Background: a small planetary gear runs in grease in a recess of a crawler's wheel cheek. The motor's round neck enters from outside. The part closes the recess and centres the motor. Heights are from the cheek's outer face, outward positive.

1. The recess is 46.06 mm across; the gears' faces lie at -1.3 mm. Two 6 mm keyways at 50 and 130 degrees run out to 28.5 mm radius, and the ring gear's ears fill them up to -1.3 mm.
2. The neck is 16 mm across and turns at up to 33 rpm. It carries its own O-ring, from +0.15 to +1.45 mm.
3. M2.5 threads in the cheek lie on a 53 mm circle at 66, 114 and 270 degrees.
4. A turning flange with screw heads passes at +3.6 mm, out to 14.5 mm radius.
5. A brake 13 mm across stands out of the cheek 32 mm from the axis, at 90 degrees; its 6 mm wide ears reach 13.5 mm to each side. The motor's two bent plates also stand on the cheek, from 16.75 mm outward on each side of the 90 degree line and from 13 to 44 mm along it, so their nearest corners are 21.2 mm from the axis.
6. Grease stays in and dripping water stays out. 20 a year.

The neck turns in the motor's own bearings, but the cover sets the motor in line by it, so its bore and its spigot must be concentric. It is milled from 6061-T6, with spigot, bore and holes in one set-up; then it is turned over for the outside.

A 46 mm spigot, 1.2 mm deep, locates in the recess and stops 0.1 mm short of the gears. It is set in liquid gasket. The keyways stay open beyond its edge, and the ears have 0.03 mm of play in them, so the space over both ears is filled with gasket too, flush with the cheek to let the motor's plates lie flat. The bore is 16.1 mm and runs the full 3.5 mm, so the O-ring always has a wall to seal on; a 0.5 mm lead-in saves the ring at assembly.

Outside, the plate is 2.3 mm thick, which leaves 1.3 mm under the passing screw heads. A full disc out to the screws would run into the brake, and one as wide as the recess into the motor's plates, so the body is 38 mm across and three 6 mm arms reach the threads.

The part in CadQuery (millimetres):

```python
"""Gear cover. z = 0 lies on the cheek; the spigot goes into the ring's seat with liquid gasket."""

import math
import cadquery as cq

LEAD = 0.5  # lead-in of seats and shaft ends
GEAR_W = 5
GEAR_PLAY = 0.1
GEAR_CASE_X = 63
CARRIER_T = 3.5
CARRIER_X = GEAR_CASE_X + GEAR_PLAY
GEAR_X = CARRIER_X + CARRIER_T + GEAR_PLAY
REDUCER_X = GEAR_X + GEAR_PLAY  # the ring's seat
REDUCER_D = 46
COVER_D, COVER_T, COVER_ARM_W, COVER_PCD, COVER_ANGLES = 38, 2.3, 6, 53, (66, 114, 270)
DRIVE_STUB_D = 16
CHEEK_OUT = 73
CLEAR = {2.5: 2.9, 3: 3.4, 4: 4.5, 5: 5.5}

COVER_SCREWS = [
    (COVER_PCD / 2 * math.cos(math.radians(angle)), COVER_PCD / 2 * math.sin(math.radians(angle)))
    for angle in COVER_ANGLES
]
COVER_SPIGOT = CHEEK_OUT - REDUCER_X - GEAR_W

cover = cq.Workplane("XY").circle(COVER_D / 2).extrude(COVER_T)
arm = (
    cq.Workplane("XY")
    .center(COVER_PCD / 4, 0)
    .slot2D(COVER_PCD / 2 + COVER_ARM_W, COVER_ARM_W)
    .extrude(COVER_T)
)
for angle in COVER_ANGLES:
    cover = cover.union(arm.rotate((0, 0, 0), (0, 0, 1), angle))
cover = (
    cover.edges("|Z")
    .filter(lambda e: abs(e.Center().y) > 1 and abs(math.hypot(e.Center().x, e.Center().y) - COVER_D / 2) < 0.01)
    .fillet(2)
)

spigot = cq.Workplane("XY").circle(REDUCER_D / 2).extrude(-COVER_SPIGOT)
cover = cover.union(spigot)

# A fitting bore with its lead-in.
cover = (
    cover.faces(">Z")
    .workplane(origin=(0, 0, 0))
    .hole(DRIVE_STUB_D + 0.1)
    .faces(">Z")
    .edges(cq.selectors.NearestToPointSelector((0, 0, COVER_T)))
    .chamfer(LEAD)
)

cover = cover.faces(">Z").workplane(origin=(0, 0, 0)).pushPoints(COVER_SCREWS).hole(CLEAR[2.5])

result = cover
```
